An aircraft's landing legs are two bent tubes that cross under its floor. Two lengthwise beams carry them, and each tube needs an upper seat on both faces of each beam: 320 a year, one shape for all.

Datum: the tube's middle. The tube is flat-oval, 116 × 56 mm, with its long axis rising aft by 30° at the front and 19° at the rear. The beams are phenolic laminate, 12 mm thick and 110 mm deep. Their top must stay clear for a floor; it is 135 mm above the front tube's middle and 165 mm above the rear one's. A cap closes the seat from below, with 9 mm holes 72 mm to each side and a 6 mm gap at the split.

The worst landing, at the rear, brings 17.2 kN up into each beam. It acts 179 mm aft of the tube's middle, so it also twists the tube.

The twist rules this piece. The flat-oval seat is cut to the tube's own outline, so the tube cannot turn in it. Two M8 threads, 20 mm deep in the lower edge, hold the cap. The oval's flats end 31 mm to each side of its middle, and its round ends give no longer lever. With the load shared by two saddles and friction left out, the tube therefore pushes the cap down with (8.6 × 179 − 8.1 × 31) / 62 = 21 kN, 31 mm forward of the middle, and the forward screw pulls 21 × 103 / 144, about 15 kN. A class 10.9 screw is needed; its proof load is 30 kN.

The saddle is 20 mm plate of 7075-T6, cut flat. Four M12 bolts pass through it, the beam and the saddle opposite. They stand in a row 150 mm long, because a long row resists twist, and the row is set aft, toward the load. At the rear its middle is 157 mm from the load's line: 17.2 × 0.157 = 2.7 kN m. The end bolts then carry about 20 kN and press on the laminate with about 140 MPa. That is high and should be tested.

The outline is cropped so that at 30° its top corner stays just below the beam's top.

The part in OpenSCAD (millimetres):

```openscad
// Bow saddle.

$fn = 96;
eps = 0.01;

PITCH = 1.25;  // M8
CLEAR = 13.5;  // M12

BOW_SECTION = [56, 116];
CLAMP_T = 20;
CLAMP_HALF = 84;
CLAMP_BOLT_X = 72;
CLAMP_GAP = 6;
CLAMP_EARS = [for (k = [0:3]) [-20 + 47 * k, 105 - 17 * k]];

slit = CLAMP_GAP / 2;
saddle = [
    [-CLAMP_HALF, slit], [100, slit], [146, 40], [138, 76],
    [-10, 130], [-42, 118], [-CLAMP_HALF, 40]
];

// A blind tapped hole, from z = 0 up; depth is that of its full size.
module tapped_bore(d, depth) {
    r = d / 2;
    core = r - PITCH / 2;
    // How deep the drill's full diameter goes in a blind hole.
    drill_depth = depth + 3 * PITCH;
    rotate_extrude()
        polygon([
            [0, -eps], [r, -eps], [r, depth], [core, depth],
            [core, drill_depth], [0, drill_depth + 0.6 * core]
        ]);
}

// The bows' section, its long axis along x.
module flat_oval() {
    r = BOW_SECTION[0] / 2 - 1;
    offset(r = r)
        square([BOW_SECTION[1] - 2 * r, BOW_SECTION[0] - 2 * r], center = true);
}

// The saddle on each face of a keel beam.
module bow_saddle() {
    difference() {
        linear_extrude(CLAMP_T)
            difference() {
                polygon(saddle);
                flat_oval();
            }

        for (x = [-CLAMP_BOLT_X, CLAMP_BOLT_X])
            translate([x, slit, CLAMP_T / 2])
                rotate([-90, 0, 0])
                    tapped_bore(8, 20);

        for (ear = CLAMP_EARS)
            translate([ear[0], ear[1], -eps])
                cylinder(d = CLEAR, h = CLAMP_T + 2 * eps);
    }
}

bow_saddle();
```
